Please design the fixed jaw of a pipe wrench: the toothed block that a steel pipe of 48 to 89 mm is squeezed against. It wears, so it must come off with a hammer and punch.

Take the mouth end of its flat seat as origin. The seat is 28 mm wide. A slot 10 mm wide and 13.5 deep runs up it from the mouth end and closes in an arc of 20 mm radius, centred 13 mm up and 6.5 mm in front of the seat. A 5 mm spring pin crosses the slot 14.5 mm up and 6 mm deep. The handle's centre line lies 7.5° off square to the seat, rising toward the pipe; finish the mouth end parallel to it. From 43 mm up, a passage 17.5 mm wide opens the middle of the seat. Stay below 50 mm up, where the other jaw's shank passes.

The pipe presses with up to 40 kN into the seat and 8 kN along it, toward the slot's closed end. On the return stroke it must skid. 20,000 a year, outdoors.

Teeth that bite steel pipe must be much harder than it, so the jaw is 42CrMo4, drop forged, machined, and then hardened at the teeth to about 56 HRC.

The block is 47 mm long, 12 mm high and 28 mm wide. Less the slot and the passage, some 900 mm² rests on the seat, so 40 kN gives about 45 MPa.

A tongue 9.9 mm wide and 12 mm deep fills the slot. Its end is an arc of 19.95 mm radius, 0.05 mm short of the slot's, so the pin grips the jaw but gives until the arc bears. Then 8 kN spreads over 12 × 9.9 mm, or 67 MPa.

The teeth have a pitch of 4.4 mm and are about 2.7 mm deep. Their 62-degree flanks face the thrust and bite; the 42-degree flanks let the pipe skid back. The mouth end slopes 7.5 degrees to lie parallel to the handle's centre line.

The model, in CadQuery:

```python
"""Heel jaw."""

from math import cos, radians, sin, tan
import cadquery as cq

FORGE_DRAFT = 5
HOUSING_T = 28
EDGE_R = 2.5
LONG_FLANK, STEEP_FLANK = 42, 62
JAW_W = HOUSING_T
SEAT_ANGLE = 7.5
HEEL_L, HEEL_H, HEEL_STOCK = 47, 12, 1.2
HEEL_TEETH = ((-HEEL_H, 0.3, 0), 4.4, 11)
SLOT_END, SLOT_R, SLOT_W = (-6.5, 13), 20, 10  # the slot ends in an arc about SLOT_END, which takes the heel's thrust
TONGUE_R, TONGUE_W, TONGUE_H = SLOT_R - 0.05, SLOT_W - 0.1, 12  # the pin grips the tongue, and gives until the arc bears
PIN_AT = (6, 14.5)
SPRING_PIN_D = 5  # ISO 8752; nominal diameter: that of the drilled hole


def slot_side(r):
    """The side view of the heel's slot or tongue: it runs out at the mouth and ends in an arc of radius r."""
    x, y = SLOT_END
    return (
        cq.Workplane("XY")
        .moveTo(x - r, -r)
        .lineTo(x + r, -r)
        .lineTo(x + r, y)
        .threePointArc((x, y + r), (x - r, y))
        .close()
    )


def tooth_roots(pitch, gaps):
    """The root of each gap, for tips that lie along +Y with the metal toward +x."""
    run = 1 / tan(radians(LONG_FLANK))
    depth = pitch / (run + 1 / tan(radians(STEEP_FLANK)))
    return [(depth, k * pitch + depth * run) for k in range(gaps)]


def tooth_gaps(place, pitch, gaps):
    """All that the cutter takes from a jaw's face."""
    roots = tooth_roots(pitch, gaps)
    saw = [p for k, root in enumerate(roots) for p in ((0, k * pitch), root)]
    long, steep = radians(LONG_FLANK), radians(STEEP_FLANK)
    first = (-10 * sin(long), -10 * cos(long))
    last = (roots[-1][0] - 10 * sin(steep), roots[-1][1] + 10 * cos(steep))
    return cq.Workplane("XY", origin=place).polyline([first, *saw[1:], last]).close()


def heel_forging():
    """The heel jaw as forged, with stock on teeth, seat and tongue. Its mouth end lies level with the handle's edge."""
    stock = HEEL_STOCK + JAW_W / 2 * tan(radians(FORGE_DRAFT))
    x0, x1, rise = -HEEL_H - stock, stock, -tan(radians(SEAT_ANGLE))
    end = SLOT_END[1] + SLOT_R + HEEL_STOCK
    block = (
        cq.Sketch()
        .polygon([(x0, x0 * rise), (x1, x1 * rise), (x1, HEEL_L), (x0, HEEL_L), (x0, x0 * rise)])
        .vertices()
        .fillet(2)
    )
    tongue = (
        cq.Sketch()
        .polygon([(-2, 1.5), (TONGUE_H, 1.5), (TONGUE_H, end), (-2, end), (-2, 1.5)])
        .vertices(">X")
        .fillet(4)
    )
    half = (
        cq.Workplane("XY")
        .placeSketch(block)
        .extrude(JAW_W / 2, taper=FORGE_DRAFT)
        .union(cq.Workplane("XY").placeSketch(tongue).extrude(TONGUE_W / 2 + HEEL_STOCK, taper=FORGE_DRAFT))
    )
    half = half.faces("|Z").faces(">Z[-2]").edges("<X").fillet(EDGE_R)
    return half.mirror("XY", union=True)


chips = (
    cq.Workplane("XY")
    .box(2 * TONGUE_H, 3 * HEEL_L, 2 * JAW_W, centered=(False, True, True))
    .cut(slot_side(TONGUE_R).extrude(TONGUE_W / 2, both=True))
)
heel = (
    heel_forging()
    .cut(chips)
    .cut(tooth_gaps(*HEEL_TEETH).extrude(JAW_W, both=True))
    .cut(cq.Workplane("XY").moveTo(*PIN_AT).circle(SPRING_PIN_D / 2).extrude(JAW_W, both=True))
)

result = heel
```
